This part closes the back of a robot controller and holds its cells. Datum: centre of its inner face, z toward the front.

The front housing, 66 x 95 mm with 1.6 mm side walls, sits on it. The main board lies at z = 2.9. Screws for 2.2 mm thread pass through at (-24.2, ±29.2) and (24.2, ±14.6) into the housing. Two end caps hang on 2.5 mm pegs at x = ±12.4, y = ±44.

Six AA cells, at most 14.5 x 50.5 mm, lie across, at 14.6 mm pitch. Spring strips 0.25 mm thick line both side walls; their 1.2 mm tabs pass the floor at x = ±25.6, one per cell end. A snap-on cover closes the bay 16.5 mm behind the datum, with 12 mm wide clips at both ends that catch 9 mm behind the datum.

The controller, 290 g with cells, is carried by building pins at x = ±24, y = ±50, z = -8, along x. They need 4.9 mm holes 7 mm deep, of which the outer 0.8 mm is widened to 6 mm for the pin's collar. 150,000 a year.

The floor is a 1.5 mm ABS plate with everything moulded on. Behind it stands the cell bay, 56 x 92 mm outside with 1.3 mm walls, which leaves 53.4 mm across for cells and springs. Low cradles between the cells stop them rolling together.

The four lugs are 7 mm thick, as deep as the pins need. Each carries under 1 N of weight, so they can project from the bay's end walls and the edge of the floor. Solid lugs would be about 5 mm thick between hole, floor and bay wall, over three times the walls, and would sink and slow the moulding. So each lug is relieved from outside, above the 7.4 mm barrel round its hole, to a 2 mm web at its inner face; the hole's slide forms this too. Beside and below the hole the barrel joins the bay's end wall, since the 0.3 mm gap between them would be too thin for the slide's steel; about 3.4 mm of plastic stays there, and a slight sink inside the bay does no harm. Slides form their holes and the two clip windows, 12.4 mm wide and 6 mm high, which leave room for a fingernail.

On the inner face, bosses with clearance holes lead the screws between the cells and support the board at 2.9 mm. The cap pegs reach the same height, so the board keeps the caps from lifting off. Two low strips fit just inside the front housing's walls and locate it. Twelve 1.4 mm holes take the contact tabs.

The model, in build123d:

```python
"""Controller body. The dark floor, with the cell bay and four mounting lugs below it.
z = 0 is the front of the controller's face, 22 mm in front of the brief's datum."""

from build123d import *

PITCH = 8
DRAFT = 1
BEAM_W, BEAM_T = 7.4, 7.8
HOLE_D = 4.9
CBORE_D, CBORE_DEPTH = 6.0, 0.8  # 6.2 leaves a rim too thin to fill
BOSS_D = 4.4
CLEAR_D = 2.4
CASE_W = 66
CASE_L = 95
CASE_WALL = 1.6
FLOOR_Z = -22
FLOOR_T = 1.5
BAY_W, BAY_L, BAY_Z, BAY_WALL = 56, 92, -38.5, 1.3
MAIN_Z = -19.1
CASE_SCREWS = [(-24.2, -29.2), (-24.2, 29.2), (24.2, -14.6), (24.2, 14.6)]  # between the cells
CAP_PEGS, CAP_PEG_D = [(-12.4, 44), (12.4, 44)], 2.5
MOUNT_X, MOUNT_Y, MOUNT_Z, MOUNT_T = 3 * PITCH, 50, -30, 7  # lugs on the back
LUG_WEB = 2  # left at a lug's inner face
CELL_PITCH = 14.6
TAB_X = 25.6
TAB_HOLE = 1.4
CLIP_W = 12
CLIP_Z = -31
CLIP_WINDOW = 6
Y = Vector(0, 1, 0)
UP = (Align.CENTER, Align.CENTER, Align.MIN)
CUT = Mode.SUBTRACT


def drafted(profile, z0, z1, angle=DRAFT):
    """The profile, true to size at z0, drawn to z1 with draft."""
    solids = []
    for face in profile.faces():
        prism = Solid.extrude(Pos(0, 0, z0 - face.center().Z) * face, (0, 0, z1 - z0))
        walls = [f for f in prism.faces() if abs(f.normal_at().Z) < 0.5]
        solids.append(prism.draft(walls, Plane((0, 0, z0), z_dir=(0, 0, z1 - z0)), angle))
    return Part(solids)


def oblong(x0, x1, y0, y1, radius=0):
    with BuildSketch() as outline:
        with Locations(((x0 + x1) / 2, (y0 + y1) / 2)):
            Rectangle(x1 - x0, y1 - y0)
        if radius:
            fillet(outline.vertices(), radius)
    return outline.sketch


def discs(d, *centres):
    with BuildSketch() as outline:
        with Locations(*centres):
            Circle(d / 2)
    return outline.sketch


def block(x0, x1, y0, y1, z0, z1):
    return Solid.make_box(x1 - x0, y1 - y0, z1 - z0, Plane((x0, y0, z0)))


def turned(*profile):
    """A solid of revolution about z, from (radius, z) corners."""
    with BuildPart() as body:
        with BuildSketch(Plane.XZ):
            Polygon(*profile, align=None)
        revolve(axis=Axis.Z)
    return body.part


def mount_core():
    """The hole of a mounting lug along z, counterbored outside; a pin's lip snaps behind the inner face."""
    return turned((0, -BEAM_T / 2), (HOLE_D / 2, -BEAM_T / 2), (HOLE_D / 2, BEAM_T / 2 - CBORE_DEPTH), (CBORE_D / 2, BEAM_T / 2 - CBORE_DEPTH), (CBORE_D / 2, 2 * PITCH), (0, 2 * PITCH))


CELL_ROW = [(n - 2.5) * CELL_PITCH for n in range(6)]
CONTACT_PINS = [(side * TAB_X, y) for side in (1, -1) for y in CELL_ROW]
MOUNTS = [(x * MOUNT_X, y * MOUNT_Y, MOUNT_Z) for y in (-1, 1) for x in (1, -1)]


def clip_window():
    """A clip of the cover catches in it, and a fingernail reaches behind the clip."""
    return block(-CLIP_W / 2 - 0.2, CLIP_W / 2 + 0.2, BAY_L / 2 - 2, BAY_L, CLIP_Z, CLIP_Z + CLIP_WINDOW)


under = FLOOR_Z - FLOOR_T
with BuildPart() as body:
    for end in (1, -1):
        for x in (-1, 1):
            reach = sorted((end * (BAY_L / 2 - 1), end * (MOUNT_Y + BEAM_W / 2 + 0.3)))
            lug = drafted(oblong(*sorted((x * (MOUNT_X + BEAM_T / 2), x * (MOUNT_X + BEAM_T / 2 - MOUNT_T))), *reach), under, MOUNT_Z - BEAM_W / 2, 0.7)
            add(lug.fillet(BEAM_W / 2, [lug.edges().group_by(Axis.Z)[0].sort_by(Axis(origin=(0, 0, 0), direction=end * Y))[-1]]))
            # The hole's slide relieves the lug above its barrel, which stays joined to the bay's end wall beside and below the hole.
            relief = oblong(*sorted((x * end * (BAY_L / 2 + 0.1), x * end * (MOUNT_Y + PITCH))), MOUNT_Z + 2.5, FLOOR_Z) - discs(BEAM_W, (x * end * MOUNT_Y, MOUNT_Z))
            outward = Plane((0, 0, 0), x_dir=(0, x, 0), z_dir=(x, 0, 0)).location
            add(outward * drafted(relief, MOUNT_X + PITCH / 2, MOUNT_X + BEAM_T / 2 - MOUNT_T + LUG_WEB), mode=CUT)
    add(drafted(oblong(-CASE_W / 2, CASE_W / 2, -CASE_L / 2, CASE_L / 2), under, FLOOR_Z))
    add(drafted(oblong(-BAY_W / 2, BAY_W / 2, -BAY_L / 2, BAY_L / 2, 1), under, BAY_Z, 0.7))
    add(drafted(oblong(BAY_WALL - BAY_W / 2, BAY_W / 2 - BAY_WALL, BAY_WALL - BAY_L / 2, BAY_L / 2 - BAY_WALL), BAY_Z, under, 0.7), mode=CUT)
    for side in (1, -1):
        inside = CASE_W / 2 - CASE_WALL - 0.15
        add(drafted(oblong(*sorted((side * inside, side * (inside - 1.2))), 6 - CASE_L / 2, CASE_L / 2 - 6), FLOOR_Z, FLOOR_Z + 2))
        add(drafted(discs(CAP_PEG_D, *[(x, side * y) for x, y in CAP_PEGS]), FLOOR_Z, MAIN_Z))
    for n in range(-3, 4):  # cradles between and beside the cells
        add(drafted(oblong(-12, 12, n * CELL_PITCH - 0.8 - 0.4 * (n == -3), n * CELL_PITCH + 0.8 + 0.4 * (n == 3)), under, under - 4))
    add(drafted(discs(BOSS_D + 0.8, *CASE_SCREWS), FLOOR_Z, MAIN_Z))
    add(drafted(discs(CLEAR_D, *CASE_SCREWS), under, MAIN_Z, -DRAFT), mode=CUT)
    with Locations(*[(x, y, under) for x, y in CONTACT_PINS]):
        Cylinder(TAB_HOLE / 2, FLOOR_T, align=UP, mode=CUT)
    with Locations(*[Plane(at, z_dir=(at[0], 0, 0)).location for at in MOUNTS]):
        add(mount_core(), mode=CUT)
    with PolarLocations(0, 2):
        add(clip_window(), mode=CUT)

result = body.part
```
